Behind the face of a rack-mounted patch panel, a flat strip of 1.5 mm steel runs between two rows of windows, from y = -6.75 to +9.75 mm about the panel's centre and 438 mm long, and it needs stiffening against a 130 N forward blow at mid-span, with the rack screws 465 mm apart. Port modules leave room from y = -6.8 to +9.8 mm and down to 34 mm behind the panel's front; the part is also the panel's earth point, for a braid with an M4 lug at x = 205 mm, reached from behind. Rooms are dry, and 30,000 are needed a year.

Depth gives stiffness here, so the bar is an angle: a 12 mm foot on the strip and a web 20 mm deep. With the strip it has a second moment of about 2,800 mm⁴. The blow's moment, 130 x 465/4 = 15,100 N mm, then gives about 85 MPa at the web's rear edge.

It is 1.5 mm DC01, like the strip, for even projection welds. Beyond the bend the foot keeps 9.5 mm of flat for them, and the bar stays at least 1.8 mm clear of the modules.

For the earth lug, a tab 12 mm wide runs on from the web and turns down, 24 mm behind the foot's front. Its bend begins 1.5 mm past the web's edge, so it needs no relief cuts. A drawn collar makes the M4 thread 2.9 mm long, about four turns instead of two in plain sheet.

A progressive die makes it all; the tab is masked during powder coating.

The model, in CadQuery:

```python
"""Tie bar.

y points up from 1.5 mm above the panel's centre; z points forward from the strip's back, 1.5 mm behind the panel's front.
"""

import cadquery as cq

SHEET = 1.5
BEND_R = 1
FOLD_L = 438
BAR_LOW, BAR_TOP, BAR_D, BAR_R = -6.5, 5.5, 20, 2
EARTH_X, EARTH_Y, EARTH_W, EARTH_D, EARTH_M, COLLAR_H = 205, -1.75, 12, 24, 4, 1.4

radius = BEND_R + SHEET  # outside of the bends
bar = (
    cq.Workplane("YZ")
    .moveTo(BAR_LOW, 0)
    .lineTo(BAR_TOP - radius, 0)
    .tangentArcPoint((BAR_TOP, -radius), relative=False)
    .lineTo(BAR_TOP, -BAR_D)
    .lineTo(BAR_TOP - SHEET, -BAR_D)
    .lineTo(BAR_TOP - SHEET, -radius)
    .tangentArcPoint((BAR_TOP - radius, -SHEET), relative=False)
    .lineTo(BAR_LOW, -SHEET)
    .close()
    .extrude(FOLD_L / 2, both=True)
    .edges("|Y")
    .edges("<Z")
    .fillet(BAR_R)
)

# earth tab
earth = (
    cq.Workplane("YZ", origin=(EARTH_X, 0, 0))
    .moveTo(BAR_TOP, -BAR_D)
    .lineTo(BAR_TOP, radius - EARTH_D)
    .tangentArcPoint((BAR_TOP - radius, -EARTH_D), relative=False)
    .lineTo(BAR_LOW, -EARTH_D)
    .lineTo(BAR_LOW, SHEET - EARTH_D)
    .lineTo(BAR_TOP - radius, SHEET - EARTH_D)
    .tangentArcPoint((BAR_TOP - SHEET, radius - EARTH_D), relative=False)
    .lineTo(BAR_TOP - SHEET, -BAR_D)
    .close()
    .extrude(EARTH_W / 2, both=True)
    .edges("|Z")
    .edges("<Y")
    .fillet(BAR_R)
)

# its tapped collar
foot = cq.Workplane("XY", origin=(EARTH_X, EARTH_Y, -EARTH_D))
collar = foot.circle((EARTH_M + SHEET) / 2).extrude(SHEET + COLLAR_H)
bore = foot.circle(EARTH_M / 2).extrude(SHEET + COLLAR_H)

result = bar.union(earth).union(collar).cut(bore)
```
